The housing carries a twist shifter on a 22.2 mm bar. Heights z run inboard; the cable winds at z 3.5. Angles run from x.

- Clamp ring: bore 25.5 mm, z 13.2 to 21.2.
- Cover: 1.1 mm shell, inner radius 24.3 at z 0.3, leaning in 14°.
- Two bearing races: bore 26.1, flange backs at z 7.8 and -5.15.
- Steel index ring: 47.5 x 1.5 mm, inboard face z -0.8; 4 mm tabs to radius 24.8 at 20°, 170°, 290°.
- Spool: radius 20.85; stop faces at 30° and 216°; turns 111° clockwise. Its clip holds the cable's 4.4 x 4.5 mm head at x 0, y -18.8; the head comes out toward -x.
- Catch ring: ridge bore 24.7, z -44 to -42. The fixed grip's 28° tongues mesh there at 0°, 120°, 240°.
- Twist grip collar: bore 25.7, z -34.5 to -31.5.
- Cable: 2.1 mm liner at y -18.6, to an M6 adjuster at x 39.1, z 22.1, leaning out 22°; 0.8 mm hairpin 9.2 mm below.

Loads: 100 N cable; 100 N sideways on the adjuster; 1.5 N m shifting torque. Outdoors. 50,000 yearly.

So many interfaces have to stay in line that I make tube, cup and arm one moulding, in PA6-GF30 for stiffness, and tap only the M6 hole.

Six 1.5 mm slots let the clamped end close on the bar. The other end has six barbed tongues, 28° wide, which leave gaps for the grip's tongues; the bar keeps them from bending in.

The tube is drafted 0.6°, so a low bead centres the outboard race with 0.18 mm of play. The cup's wall is 1.5 mm under the roof and thickens to 2 mm at the cover's foot. Two ribs in it stop the spool, braced by a wall between them. The index ring drops into notches for its tabs, and four lugs of the rim are heat-staked over it.

In the arm, the liner's groove is open to one side so that a slide can form it, and curves at 12 mm radius. A 1.8 mm web and a boss carry the thread. The arm's root is the weak place under the knock and needs a test.

The part in CadQuery (millimetres):

```python
"""Housing."""

import cadquery as cq
from math import copysign, cos, radians, sin, tan

DRAFT = 0.6
SLOPE = tan(radians(DRAFT))
PLAY, GAP, END_GAP = 0.1, 0.3, 0.5  # between moulded pieces that sit together, that pass each other, and that do so along the bar
BORE_R = 11.2  # slides on a 22.2 mm handlebar
FINGERS = 6
SLOT_W = 1.5
LEAD_IN = 0.3
HOUSING_TONGUES = 6
HOUSING_RELIEF = 0.6
COLLAR_BAND = 3
RING_H = 8
INNER_BORE_R = 12.75
INNER_SEAT_R = INNER_BORE_R - PLAY / 2
GRIP_TOP = 101
TONGUE_R, TONGUE_L, TONGUE_ANGLE, BARB_R, BARB_L, BARB_LAND = 12.3, 9, 28, 12.8, 2.5, 0.4
RIDGE_LOW = 6.5
RIDGE_HIGH = 8.5
HOUSING_BACK = 60
SNAP_PLAY = 0.2
HEAD_Z = 151.5
JOINT_Z = GRIP_TOP - HEAD_Z
HOUSING_CATCH = JOINT_Z + RIDGE_LOW
HOUSING_ROOT = HOUSING_CATCH + TONGUE_L
COVER_Z, COVER_R, COVER_LEAN, COVER_WALL = 0.3, 25.4, 14, 1.1
RING_Z, ROOF_Z, ROOF_R, CEILING_Z, EAVES_Z = 13.2, 12.2, 19.3, 10.6, 9.6
ARM_END, ARM_LEAN, ARM_RISE, ARM_HALF = (39.1, 22.1), 22, 34, 6.1
ARM_FOOT_X = 28.4
ARM_UNDER = 30
ARM_ELBOW_R = 7
ARM_W = 13
ARM_EDGE_R = 4.5
ARM_SKIN = 2
FACET_X, FACET_ANGLE, FACET_LEAN = 41, 10, 2  # a facet on each side narrows the arm's tip toward the knob
CLICKS = 10
CLICK = 10.8
OVERTRAVEL = 3
TRAVEL = CLICKS * CLICK + OVERTRAVEL
WIND_R = 18.6
CABLE_Z = 3.5
LINER_D = 2.1
LINER_PRESS = 0.05
FLARE_D = 3
FLARE_L = 1
LINER_X = 16
TRACK_R, TRACK_WALL, WEB_T, PORT_X, PORT_L, PORT_Z, PORT_H = 12, 1.4, 1.8, -10, 18, 4.1, 6.2
INDEX_Z = -2.3
INDEX_T = 1.5
INDEX_R = 23.8
INDEX_TABS, TAB_W, TAB_L, TAB_R = (170, 290, 20), 4, 2.5, 24.8  # unevenly spaced, so that the ring fits one way
STAKES, STAKE_ANGLE, STAKE_W = (80, 140, 230, 335), 10, 0.8  # lugs of the cup's rim that are heat-staked over the ring
RIM_Z, RIM_R, CUP_R, CUP_WALL = -3, 24.9, 22.4, 1.5
HUB_R = 16.8
PLATE_Z = -0.5
PLATE_T = 1.7
DRUM, STOP_LUG, STOP_RIB = (275, 390), (216, 232), 7  # degrees
DECK_Z = -6
RACE_R = 13.05
RACE_T = 0.35
RACE_H = 3
BEAD_R, BEAD_H, BEAD_RAMP = RACE_R - 0.09, 2, 2  # a low bead on the drafted tube centres the lower race, which slides on it
BALL_D = 2
SHELL_T = 0.35
SEAT_RIBS = 8
SEAT_RIB_ANGLE = 5
WASHER_R = 15.1
UPPER_SHELL_Z, LOWER_SHELL_Z = 5.1, -2.45
SHOULDER_Z = UPPER_SHELL_Z + SHELL_T + BALL_D + RACE_T
SPACER_Z = LOWER_SHELL_Z - SHELL_T - BALL_D - RACE_T
STEM_D = 6
STEM_L = 13.5
TAIL_FLATS = 4.1
BOSS_HALF, CHANNEL_L = 5.2, STEM_L + END_GAP
DETENT_Z, DETENT_WIRE, DETENT_LEG, DETENT_TIP, DETENT_SLOT = -9.2, 0.8, 5.5, 2.2, 1.1  # hairpin spring
DETENT_R = (TAIL_FLATS + DETENT_WIRE) / 2
ARM = cq.Plane(cq.Location((ARM_END[0], -WIND_R, ARM_END[1]), (0, 1, 0), ARM_LEAN))


def polar(r, angle, z=0):
    return cq.Vector(r * cos(radians(angle)), r * sin(radians(angle)), z)


def turned(*points):
    """A solid of revolution about z, from (radius, height) corners."""
    return cq.Workplane("XZ").polyline(points).close().revolve(360, (0, 0, 0), (0, 1, 0))


def sector(inner, outer, start, end, z, height, taper=DRAFT):
    """Part of a ring between two angles, drawn up or down from its root at z, narrowing by the draft."""
    inset = abs(height) * tan(radians(taper))
    wedge = (
        cq.Workplane("XY", origin=(0, 0, z))
        .polyline([(0, 0), polar(2 * outer, start), polar(2 * outer, end)])
        .close()
        .extrude(height, taper=taper)
    )
    ring = turned((inner, z), (outer, z), (outer - inset, z + height), (inner + inset, z + height))
    return ring.intersect(wedge)


def pattern(shape, count, start=0):
    return cq.Workplane().newObject(
        [shape.val().rotate((0, 0, 0), (0, 0, 1), start + 360 * k / count) for k in range(count)]
    )


def seat_ribs(inner, outer, z, height):
    return pattern(sector(inner, outer, -SEAT_RIB_ANGLE / 2, SEAT_RIB_ANGLE / 2, z, height), SEAT_RIBS)


def barbed_end(root, catch, back, *shoulder):
    """A tube's end with a barb all round, before it is divided into tongues."""
    way = copysign(1, catch - root)
    crest, tip = catch + way * (BARB_R - TONGUE_R) / tan(radians(back)), catch + way * BARB_L
    return turned((BORE_R, root), (TONGUE_R, root), *shoulder, (TONGUE_R, catch), (BARB_R, crest), (BARB_R, crest + way * BARB_LAND),
                  (TONGUE_R - PLAY, tip), (BORE_R + (TONGUE_L + BARB_L) * SLOPE, tip))


def housing_barbs():
    """A shoulder faces the barb: the catch ring's ridge lies between them, so it can't be pushed inboard."""
    stop = JOINT_Z + RIDGE_HIGH + SNAP_PLAY
    return barbed_end(HOUSING_ROOT, HOUSING_CATCH, HOUSING_BACK, (TONGUE_R, stop + BARB_L), (BARB_R, stop + 1), (BARB_R, stop),
                      (TONGUE_R, stop))


def clamp_slots(end, root):
    """The slots of a tube's clamped end."""
    slot = cq.Workplane("XY", origin=(TONGUE_R, 0, end)).rect(4, SLOT_W).extrude(root - end, taper=DRAFT)
    return pattern(slot, FINGERS)


def finish_tube(body, end, collar, root, catch, relief, tongues, start):
    """Bores a tube. Its slotted end bears on the bar all round; beyond that, lands run on into the snap tongues,
    which mesh with those of the other tube and which the bar keeps from bending in."""
    way = copysign(1, catch - root)
    tip, gap = catch + way * BARB_L, (TONGUE_ANGLE / 2, 360 / tongues - TONGUE_ANGLE / 2)
    tube = body.cut(turned((0, root), (BORE_R, root), (BORE_R, collar), (BORE_R + abs(end - collar) * SLOPE, end), (0, end)))
    for radius, z in ((BORE_R + relief, collar + way * COLLAR_BAND), (BARB_R + 1, root)):
        tube = tube.cut(pattern(sector(BORE_R - 2, radius, *gap, tip, z - tip), tongues, start))
    return tube.cut(clamp_slots(end, collar))


def cone_r(z, inset=0):
    """Radius of the cover's skirt at a height, or of a wall inside it."""
    return COVER_R - inset - (z - COVER_Z) * tan(radians(COVER_LEAN))


def arm_corners(top=0, under=0, end=0):
    """The arm's side view, moved in from its top, its underside and its end: heel, tip, tip, elbow, foot."""
    def meet(p, a, q, b):
        u, v = polar(1, a), polar(1, b)
        return p + u * ((q - p).cross(v).z / u.cross(v).z)
    tip, across, low = cq.Vector(*ARM_END), polar(ARM_HALF, -ARM_LEAN), cq.Vector(0, -4)
    lines = [(low, 0), (tip - across + polar(top, ARM_RISE - 90), ARM_RISE), (tip - polar(end, 90 - ARM_LEAN), -ARM_LEAN),
             (tip + across - polar(under, -ARM_LEAN), 90 - ARM_LEAN),
             (cq.Vector(ARM_FOOT_X, COVER_Z) + polar(under, ARM_UNDER + 90), ARM_UNDER)]
    return [meet(*a, *b) for a, b in zip(lines, lines[1:] + lines[:1])]


def arm_slab(width, top=0, under=0, end=0):
    corners = arm_corners(top, under, end)
    elbow = (corners[3].x, -WIND_R, corners[3].y)
    return (
        cq.Workplane("XZ", origin=(0, width / 2 - WIND_R, 0))
        .polyline(corners)
        .close()
        .extrude(width)
        .edges("|Y")
        .edges(cq.selectors.NearestToPointSelector(elbow))
        .fillet(ARM_ELBOW_R - under)
    )


def arm_body(inset=0):
    """The arm with its rounded edges, or the room inside it."""
    half = ARM_W / 2 - inset
    drafted = (
        cq.Workplane("YZ", origin=(-60, -WIND_R, 0))
        .polyline([(side * (half - z * SLOPE), z) for side, z in ((1, -5), (1, 30), (-1, 30), (-1, -5))])
        .close()
        .extrude(120)
    )
    arm = arm_slab(2 * ARM_W, top=inset, end=inset).intersect(drafted)
    # the two long upper edges
    arm = arm.edges().filter(lambda e: e.Length() > 40).fillet(ARM_EDGE_R - inset)
    if not inset:
        arm = (
            arm.edges("not |Y")
            .filter(lambda e: e.Center().x > ARM_FOOT_X - 3 and e.Center().z < ARM_END[1] - 4)
            .fillet(ARM_SKIN - 2 * PLAY)
        )
    for side in (-1, 1):
        facing = polar(1, side * (90 - FACET_ANGLE), tan(radians(FACET_LEAN)))
        facet = cq.Plane(origin=(FACET_X, side * half - WIND_R, 0), normal=facing)
        arm = arm.cut(cq.Workplane(facet).rect(100, 100).extrude(50))
    return arm


def arm_skin(play=0):
    """The band along the arm's underside that belongs to the housing."""
    band = arm_slab(ARM_W + 2 * PLAY, under=-ARM_SKIN, end=COVER_WALL + PLAY - 2 * play)
    return band.cut(arm_slab(2 * ARM_W, top=-ARM_SKIN, under=ARM_SKIN + play, end=-ARM_SKIN))


def cable_track(width, back):
    """A band along the cable, from the cup round to the adjuster, and from a depth behind the cable to the front."""
    start, half = 7, width / 2
    corner_x = ARM_END[0] - (ARM_END[1] - CABLE_Z) * tan(radians(ARM_LEAN))
    bend = cq.Vector(corner_x - TRACK_R * tan(radians((90 - ARM_LEAN) / 2)), CABLE_Z + TRACK_R)
    middle = -(90 + ARM_LEAN) / 2
    end = cq.Vector(*ARM_END) - polar(STEM_L - 2, 90 - ARM_LEAN)
    end_low, end_high = end + polar(half, -ARM_LEAN), end - polar(half, -ARM_LEAN)
    bend_high = bend + polar(TRACK_R - half, -ARM_LEAN)
    return (
        cq.Workplane("XZ", origin=(0, back - WIND_R, 0))
        .moveTo(start, CABLE_Z - half)
        .lineTo(bend.x, CABLE_Z - half)
        .threePointArc(bend + polar(TRACK_R + half, middle), bend + polar(TRACK_R + half, -ARM_LEAN))
        .lineTo(end_low.x, end_low.y)
        .lineTo(end_high.x, end_high.y)
        .lineTo(bend_high.x, bend_high.y)
        .threePointArc(bend + polar(TRACK_R - half, middle), (bend.x, CABLE_Z + half))
        .lineTo(start, CABLE_Z + half)
        .close()
        .extrude(ARM_W + back)
    )


def front_openings():
    """The liner's groove with a notch for its flare, the port over the cable's head and clip, and the room for the adjuster's tail."""
    notch = FLARE_D + PLAY
    flare = (
        cq.Workplane("XY", origin=(LINER_X + FLARE_L / 2, (notch - ARM_W) / 2 - WIND_R, CABLE_Z))
        .box(FLARE_L + PLAY, ARM_W, notch)
    )
    port = (
        cq.Workplane("XZ", origin=(PORT_X, 3 - WIND_R, PORT_Z))
        .placeSketch(cq.Sketch().rect(PORT_L, PORT_H).vertices().fillet(1))
        .extrude(16, taper=-DRAFT)
    )
    channel = (
        cq.Workplane(ARM)
        .workplane(offset=-CHANNEL_L)
        .moveTo(0, -ARM_W / 2)
        .slot2D(ARM_W + STEM_D + GAP, STEM_D + GAP, 90)
        .extrude(CHANNEL_L + DETENT_Z + DETENT_SLOT / 2)
    )
    return cable_track(LINER_D - LINER_PRESS, LINER_D / 2).union(flare).union(port).union(channel)


def cup_middle():
    """What lies inside the middle of the cup's wall."""
    inset = COVER_WALL + CUP_WALL / 2
    eaves, roof = EAVES_Z - 0.6, (CEILING_Z + ROOF_Z) / 2
    return turned((0, DECK_Z), (cone_r(0, inset), DECK_Z), (cone_r(0, inset), 0), (cone_r(eaves, inset), eaves),
                  (ROOF_R - 0.5, roof), (0, roof))


def housing_arm():
    """The arm's web, cable track, floor, boss and skin."""
    floor = cq.Workplane("XY", origin=(ARM_W, -WIND_R, COVER_Z)).box(2 * ARM_W, ARM_W, 2 * CUP_WALL)
    boss = (
        cq.Workplane(ARM)
        .moveTo(0, BOSS_HALF - ARM_W / 2)
        .rect(2 * BOSS_HALF, ARM_W)
        .extrude(-(CHANNEL_L + CUP_WALL))
    )
    above = cq.Workplane("XY", origin=(0, 0, COVER_Z)).rect(200, 200).extrude(100)
    return (
        arm_slab(WEB_T, under=1, end=3)
        .union(cable_track(LINER_D + 2 * TRACK_WALL, LINER_D / 2 + CUP_WALL))
        .union(floor)
        .union(boss)
        .intersect(arm_body(COVER_WALL + PLAY))
        .union(arm_body().intersect(arm_skin()))
        .intersect(above)
        .cut(cup_middle())
    )


def end_stops():
    """Two ribs, braced by a wall between them."""
    first, last, reach = DRUM[1] - 360, STOP_LUG[0] - TRAVEL, (CEILING_Z + END_GAP, PLATE_Z + PLATE_T - CEILING_Z)
    inner = HUB_R + GAP + PLAY
    stops = sector(inner, inner + CUP_WALL - GAP, first + 1, last - 1, *reach)
    for start in (first, last - STOP_RIB):
        stops = stops.union(sector(inner, CUP_R + 0.6, start, start + STOP_RIB, *reach))
    return stops.intersect(cup_middle())


def housing_moulding():
    outer, top, seat, eaves = COVER_WALL + PLAY, RING_Z + RING_H, INDEX_Z + INDEX_T, EAVES_Z - 0.8
    tube = ((0, HOUSING_ROOT), *[(RACE_R - PLAY / 2 + (z - SHOULDER_Z) * SLOPE, z) for z in (HOUSING_ROOT, CEILING_Z)])
    inside = ((ROOF_R - 0.7, CEILING_Z), (cone_r(eaves, outer + CUP_WALL), eaves), (CUP_R, seat), (INDEX_R, seat), (INDEX_R, RIM_Z))
    outside = ((RIM_R - 0.05, RIM_Z), (RIM_R, COVER_Z), (cone_r(COVER_Z, outer), COVER_Z),
               (cone_r(EAVES_Z - PLAY, outer), EAVES_Z - PLAY), (ROOF_R - PLAY, ROOF_Z))
    collar = ((INNER_SEAT_R, ROOF_Z), (INNER_SEAT_R, top - 2 * LEAD_IN), (INNER_SEAT_R - LEAD_IN, top))
    body = (
        turned(*tube, *inside, *outside, *collar, (0, top))
        .union(housing_arm())
        .union(housing_barbs())
        .union(seat_ribs(RACE_R - END_GAP, WASHER_R - PLAY, CEILING_Z, SHOULDER_Z - CEILING_Z))
    )
    bead = SPACER_Z + RACE_H - BEAD_H  # it has a lead-in, and a ramp behind it over which the mould strips
    body = body.union(turned((0, SPACER_Z), (BEAD_R - LEAD_IN, SPACER_Z), (BEAD_R, bead), (BEAD_R, bead + BEAD_H),
                             (BEAD_R - PLAY, bead + BEAD_H + BEAD_RAMP), (0, bead + BEAD_H + BEAD_RAMP)))
    body = body.union(end_stops())
    for angle in INDEX_TABS:
        tab = cq.Workplane("XY", origin=(TAB_R, 0, RIM_Z)).box(TAB_L + 1, TAB_W + GAP, 2 * (seat - RIM_Z))
        body = body.cut(tab.rotate((0, 0, 0), (0, 0, 1), angle))
    body = body.cut(front_openings()).cut(cq.Workplane(ARM).circle(STEM_D / 2).extrude(DETENT_Z))
    # slots for the detent spring
    core = (
        cq.Workplane(ARM)
        .workplane(offset=DETENT_Z)
        .box(2 * (DETENT_LEG + DETENT_R - DETENT_WIRE + 2 * PLAY), TAIL_FLATS - 2 * PLAY, DETENT_SLOT)
    )
    slots = (
        cq.Workplane(ARM)
        .workplane(offset=DETENT_Z)
        .moveTo(DETENT_TIP + 0.4 - (ARM_W + 2) / 2, 0)
        .box(ARM_W + 2, ARM_W - 1, DETENT_SLOT)
        .cut(core)
    )
    body = body.cut(slots)
    return finish_tube(body, top, ROOF_Z, HOUSING_ROOT, HOUSING_CATCH, HOUSING_RELIEF, HOUSING_TONGUES, 180 / HOUSING_TONGUES)


housing = housing_moulding()
for angle in STAKES:
    housing = housing.union(
        sector(INDEX_R - STAKE_W, INDEX_R + PLAY, angle - STAKE_ANGLE / 2, angle + STAKE_ANGLE / 2, RIM_Z, INDEX_Z - RIM_Z, 0)
    )
# the web is staked up behind the detent spring, which so stays in when cover and adjuster are off
web_stake = (
    cq.Workplane(ARM)
    .workplane(offset=DETENT_Z + GAP)
    .moveTo(-DETENT_LEG - DETENT_R - DETENT_WIRE / 2 - DETENT_SLOT / 2, 0)
    .rect(DETENT_SLOT, WEB_T)
    .extrude(-DETENT_SLOT)
    .intersect(arm_body(COVER_WALL + PLAY))
)
housing = housing.union(web_stake)

result = housing
```
